When a painting robot's elbow folds too far, a steel-hard stop would break its castings. I want a replaceable cushion between them.

It sits on a flat, milled face of a lug on the elbow; that face can be set back and machined to suit you. A cast dog on the upper arm meets it squarely. Room for the cushion: from 80 to 145 mm from the joint's axis, and 31 mm along the axis.

A runaway arrives with 68 J, while motor and weight still push with 750 N m. From first touch the joint may turn 2.4° more; then the wrist hits the shoulder. In service the motor may also lean on the stop without a crash, and the cushion should hardly give. Paint solvent is in the air. 300 robots a year, one each, plus spares after crashes.

At a mean lever of 112.5 mm, 2.4° is 4.7 mm of travel. That is short for 68 J, so the block has to be stiff: cast polyurethane of about 55 Shore D, taken as 131 N/mm² and still to be tested.

The block is 55 × 18 × 10 mm. Less its two screw recesses it bears on 863 mm², so its stiffness is 131 × 863 / 10 = 11.3 kN/mm. Energy and push together squeeze it by 4.1 mm, if it is free to bulge. At 15 mm thick it would give 5.2 mm, and the wrist would hit. With the motor only leaning on it, 6.7 kN squeezes it by 0.6 mm.

The block's width leaves it room to bulge. Polyurethane keeps its volume: squeezed from 10 to 5.9 mm, the block bulges by about 4 mm a side, and along the axis it has 6.5 mm a side. In the softer 95 Shore A, of 80 N/mm², it would have to be 28 mm wide for the same 11.3 kN/mm. It would then bulge by about 5 mm a side, where it would have only 1.5 mm, jam between the castings, and stop the arm harder than these sums say.

Two M4 button heads, 20 mm apart, sit in 9 mm recesses on a 2.5 mm floor. Their tops are at 4.7 mm, under the 5.4 mm that remain over the outer one in a crash, so the dog doesn't touch steel. The block is sawn from bar and drilled, which needs no mould.

The part in CadQuery (millimetres):

```python
"""J3 fold buffer, for the elbow's joint. The origin is the middle of its seat; the joint's axis runs along y, at x = -112.5 and z = 10."""

import cadquery as cq

CLEARANCE = 4.5  # M4

# A block of cast polyurethane, about 55 Shore D, on two sunk screws; it is replaced after a crash. Its seat is z = 0.
length = 55
J3_BUFFER_WIDTH = 18  # in a room of 31 mm: in a crash it bulges by about 4 mm a side
thick = 10

# ISO7380 screws, M4 x 10
screw_circle = 20
grip = 2.5
recess_d = 9

result = (
    cq.Workplane("XY")
    .box(length, J3_BUFFER_WIDTH, thick, centered=(True, True, False))
    .faces(">Z")
    .workplane(origin=(0, 0, 0))
    .pushPoints([(screw_circle / 2, 0), (-screw_circle / 2, 0)])
    .cboreHole(CLEARANCE, recess_d, thick - grip)
)
```
